This plate carries the right-hand running gear of a tracked pool cleaner. Datum: x outward from the middle, y to the rear from the front axle, z up; the axle is at z 71.3. Positions are (y, z).

- Chassis: 8.4 mm bosses ending at x 157, for 4.2 mm screws: (8, 114), (32, 40), (150, 80), (150, 30), (256, 48).
- Shaft bushes, 19 × 12, flanges 23 × 1.5 on x 153.2, each with a 2 mm key at its rear: front roller (−28.1, 40.1), pinion (42, 71.3), rear wheel (319, 37.9). The rollers end at x 132.
- Axle sleeve: bore 20 at x 155, tapering 0.6° a side, to x 187; flange 31 × 1.5 on x 153.2, with a 3 mm key 13 mm to the rear of the axis. A cap over it takes a 4.2 × 13 screw in the post's end.
- Gears, from x 155 outward: a 62.4 mm idler on the axle sleeve, 28.8 mm gears on the front roller's and the pinion's shafts. The drive wheel's ring gear begins at x 166.
- Motor nose, 20 mm, at (42, 71.3), ending at x 124: keep it in line with its bush.
- Track teeth run tangent to radii 62.6 (front axle) and 29.2 (rear axle).
- Cover, at x 194.5: two hook pairs 12 wide, 24 across, 98 and 215 along the axle line, entering at x 184, their barbs catching at x 181.4.

Axle loads: 160 N at x 175.5, 230 N at x 159. Sun, pool water. 20,000 a year.

Everything here points along the shafts, so one ASA moulding drawn along x can carry it all. The base is a 2.7 mm teardrop plate.

The axle post is hollow, 20 mm outside with 2.5 mm walls. At its root the loads give (160 × 22.3 + 230 × 5.8) / 540 mm³ = 9 MPa, well below ASA's yield. Tilt matters more than strength, so a thickened pad and a 75 mm ring, open only where the two small gears turn, surround the post outside, and a frame of ribs backs it inside.

The boss of the bush at (42, 71.3) runs on to x 118.5 and takes in 5.5 mm of the motor's nose with 0.3 mm of play. Bush and motor thus line up in one piece.

Two rails, about 1 mm behind the track's teeth, back its upper and lower runs between the wheels. Two hollow towers end at x 184 with slots for the cover's hooks. The chassis bosses enter the plate's own bosses from behind.

The part in CadQuery (millimetres):

```python
"""Right side plate. Carries the axle post, three bushes, the rails that back the track, and the cover. The pinion's boss runs on over the motor's nose,
and so holds the motor in line with its bush, but for the nose's play"""

import math
import cadquery as cq

WALL = 2.5
FINE = 0.6  # degrees, on ribs, bosses and bores
SIDES = (1, -1)
BIG = (3.4, 4.6, 8.0)  # 4.2 mm
TRACK_PITCH = 10
DRIVE_TEETH, REAR_TEETH = 42, 21
BELT, BELT_INSIDE = 3, 2  # thickness, and how much of it lies inside the pitch line
TOOTH_H = 2.2
CLEAT_H = 3.5
WHEELBASE = 319
DRIVE_R, REAR_R = (n * TRACK_PITCH / math.tau for n in (DRIVE_TEETH, REAR_TEETH))
AXLE_Z, REAR_Z = (r + BELT - BELT_INSIDE + CLEAT_H for r in (DRIVE_R, REAR_R))
RUN_SLOPE = 2 * math.degrees(math.atan((DRIVE_R - REAR_R) / WHEELBASE))  # of the upper run
COVER_X = 194.5
MODULE = 2
PINION_TEETH = 12
IDLER_TEETH = 30
CENTRES = MODULE * (PINION_TEETH + IDLER_TEETH) / 2
GEAR_X = 155
ROLLER_ANGLE = 228  # of the front roller about the front axle, from +y towards +z
ROLLER_Y, ROLLER_Z = CENTRES * math.cos(math.radians(ROLLER_ANGLE)), AXLE_Z + CENTRES * math.sin(math.radians(ROLLER_ANGLE))
BUSH_D = 19
AXLE_D = 20
AXLE_END = 187
AXLE_FLANGE_D = 31
AXLE_KEY = (3, 13)
HUB_X = 132
PINION_X = 125
NOSE_D, NOSE_X = 20, 118.5  # the motor's nose, and where the side plate's socket for it begins
PLATE_X = (150.5, 153.2)  # faces of a side plate
PLATE_SCREWS = [(8, 114), (32, 40), (150, 80), (150, 30), (256, 48)]  # y, z
PLATE_BOSS_X = 157
POST_PAD, POST_RING, POST_RIB, POST_RIB_X = (114, 154), (75, 165.5), 2.2, 135  # round the axle post: diameter and outer face of a pad and of a ring; the ribs' thickness, and the x of their inner end
TOWERS, TOWER_X, HOOK_SPAN, HOOK_W = (98, 215), 184, 24, 12  # where the side cover snaps in
PLAY = 0.3  # of the motor's nose in its socket, on the diameter
MOTOR_X = 111
CARRIER_T = 3.5


def tan(degrees):
    return math.tan(math.radians(degrees))


def polar(r, degrees):
    return r * math.cos(math.radians(degrees)), r * math.sin(math.radians(degrees))


def block(length, width, start, end, at, turn=0, on="YZ"):
    """A rectangular block drawn from height start to end above a plane, narrowing on its way by the draft."""
    inset = abs(end - start) * tan(FINE)
    return (
        cq.Workplane(on)
        .transformed(rotate=(0, 0, turn), offset=(*at, start))
        .rect(length, width)
        .workplane(offset=end - start)
        .rect(length - 2 * inset, width - 2 * inset)
        .loft(ruled=True)
    )


def peg(d, start, end, points, draft=FINE):
    """Bosses or core pins of diameter d at x = start, narrowing towards end by the draft."""
    length = abs(end - start)
    cone = cq.Solid.makeCone(d / 2, d / 2 - length * tan(draft), length, cq.Vector(0, 0, start), cq.Vector(0, 0, end - start))
    return cq.Workplane("YZ").pushPoints(points).eachpoint(lambda loc: cone.moved(loc), True)


def rib(a, b, start, end, thick, on="YZ"):
    """A drafted rib from point a to point b, as thick as given at its root."""
    du, dv = b[0] - a[0], b[1] - a[1]
    middle = ((a[0] + b[0]) / 2, (a[1] + b[1]) / 2)
    return block(math.hypot(du, dv), thick, start, end, middle, math.degrees(math.atan2(dv, du)), on)


def teardrop(gap, x):
    """The track's pitch line, moved inward by gap, as a wire about the front axle: u runs to the rear axle."""
    span = math.hypot(WHEELBASE, AXLE_Z - REAR_Z)
    front, rear = [(c + a, b) for c, r in ((0, DRIVE_R), (span, REAR_R)) for a, b in [polar(r - gap, 90 - RUN_SLOPE / 2)]]
    return (
        cq.Workplane(CENTRE_LINE)
        .workplane(offset=x)
        .moveTo(*front)
        .threePointArc((gap - DRIVE_R, 0), (front[0], -front[1]))
        .lineTo(rear[0], -rear[1])
        .threePointArc((span + REAR_R - gap, 0), rear)
        .close()
        .val()
    )


def axle_d(x):
    """The axle post and its bush narrow outward by their draft."""
    return AXLE_D - 2 * (x - GEAR_X) * tan(FINE)


def bush_key(face, play, at):
    return block(1.3 + 2 * play, 2 + 2 * play, face, face - 2.2 - play, (at[0] + BUSH_D / 2 + 0.05, at[1]))


CENTRE_LINE = cq.Plane(origin=(0, 0, AXLE_Z), xDir=(0, *polar(1, -RUN_SLOPE / 2)), normal=(1, 0, 0))  # from the front axle to the rear axle
AXLE = (0, AXLE_Z)
BUSHES = [(ROLLER_Y, ROLLER_Z), (CENTRES, AXLE_Z), (WHEELBASE, REAR_Z)]  # y, z
BUSH_BOSS = BUSH_D + 5.4


def tower(u, inset=0.0, start=PLATE_X[1] - 1):
    """30 x 42 mm at its root, with corners of radius 6."""
    end, r = TOWER_X - inset, 6 - inset
    levels = [(r, start), (r - (end - start) * tan(2), end)]
    wires = [cq.Workplane(CENTRE_LINE).workplane(offset=x).center(u, 0).rect(18, 30).offset2D(radius).val() for radius, x in levels]
    return cq.Solid.makeLoft(wires, True)


def axle_post(inset=0.0, start=PLATE_X[1]):
    return peg(axle_d(start) - 2 * inset, start, AXLE_END - inset, [AXLE])


def post_stiffeners():
    """They keep the axle post upright under the track's pull: outside, a pad and a ring that joins the screws' bosses; inside, a frame from the post to the roller's bush."""
    inner, outer = PLATE_X
    (pad_d, pad_x), (ring_d, ring_x), r = POST_PAD, POST_RING, AXLE_D / 2
    pad = (
        peg(pad_d, outer - 1, pad_x, [AXLE])
        .cut(peg(AXLE_FLANGE_D + 0.6, outer - 1, pad_x, [AXLE], -FINE))
        .cut(peg(BUSH_D + 4.6, outer - 1, pad_x, BUSHES[:2], -FINE))
    )
    hoop = (
        peg(ring_d + POST_RIB, outer - 1, ring_x, [AXLE])
        .cut(peg(ring_d - POST_RIB, outer - 1, ring_x, [AXLE], -FINE))
        .cut(peg(MODULE * (PINION_TEETH + 4), outer - 1, ring_x, BUSHES[:2], -FINE))
    )
    frame = [
        ((-r, ROLLER_Z), (-r, AXLE_Z + 15)),
        ((r, ROLLER_Z - 10), (r, AXLE_Z - 7)),
        ((-r, AXLE_Z + r), (-3, AXLE_Z + r)),
        ((-r, AXLE_Z - r), (r, AXLE_Z - r)),
        ((ROLLER_Y + BUSH_D / 2, ROLLER_Z), (r, ROLLER_Z)),
    ]
    return [pad, hoop, *[rib(*ends, inner + 1, POST_RIB_X, POST_RIB) for ends in frame]]


inner, outer = PLATE_X
rail_gap = BELT_INSIDE + TOOTH_H + 0.6
plate = cq.Workplane(obj=cq.Solid.makeLoft([teardrop(rail_gap - 0.1, inner), teardrop(rail_gap, outer)], True))

for s in SIDES:
    rail = [(u, s * (DRIVE_R - rail_gap - 1.7 - u * math.sin(math.radians(RUN_SLOPE / 2))) / math.cos(math.radians(RUN_SLOPE / 2))) for u in (42, 290)]
    plate = plate.union(rib(*rail, outer - 1, COVER_X, WALL + 0.3, CENTRE_LINE))
    for u in (72, 125, 180, 236, 278):
        v = rail[0][1] + (rail[1][1] - rail[0][1]) * (u - 42) / 248
        plate = plate.union(rib((u, v), (u, v - s * 11), outer - 1, outer + 22, 2, CENTRE_LINE))

for part in [axle_post(), *[tower(u) for u in TOWERS], *post_stiffeners()]:
    plate = plate.union(part)
plate = plate.union(peg(BIG[2] + 5.6, outer - 1, PLATE_BOSS_X + WALL, PLATE_SCREWS))
for at, end in zip(BUSHES, (HUB_X + 0.4, NOSE_X, HUB_X + 0.4)):
    plate = plate.union(peg(BUSH_BOSS, inner + 1, end, [at]))

# the post and the towers are hollow
for core in [axle_post(WALL, inner), *[tower(u, WALL, inner) for u in TOWERS]]:
    plate = plate.cut(core)

# screws
plate = (
    plate.union(peg(BIG[2], AXLE_END - 1, AXLE_END - 13, [AXLE]))
    .cut(peg(BIG[0] + 0.15, AXLE_END, AXLE_END - 14, [AXLE]))
    .cut(cq.Workplane("YZ", origin=(inner, 0, 0)).pushPoints(PLATE_SCREWS).circle(BIG[1] / 2).extrude(165 - inner))
    .cut(peg(BIG[2] + 0.5, inner, PLATE_BOSS_X, PLATE_SCREWS))
)

# bushes, the motor's nose and the axle's key
plate = plate.cut(peg(BUSH_D - 0.08, outer, PINION_X, BUSHES))
for at in BUSHES:
    plate = plate.cut(bush_key(outer, 0.15, at))
plate = (
    plate.cut(peg(NOSE_D + PLAY, MOTOR_X + CARRIER_T, PINION_X, [BUSHES[1]]))
    .cut(peg(NOSE_D + 1.4, NOSE_X, NOSE_X + 1.2, [BUSHES[1]], 30))
    .cut(cq.Workplane("YZ", origin=(inner, 0, 0)).pushPoints([(AXLE_KEY[1], AXLE_Z)]).circle((AXLE_KEY[0] + 0.2) / 2).extrude(outer - inner))
)

# windows for the side cover's hooks
hooks = (
    cq.Workplane(CENTRE_LINE)
    .workplane(offset=TOWER_X - 3)
    .pushPoints([(u, 0) for u in TOWERS])
    .rect(HOOK_W + 0.6, HOOK_SPAN)
    .extrude(3)
)
result = plate.cut(hooks)
```
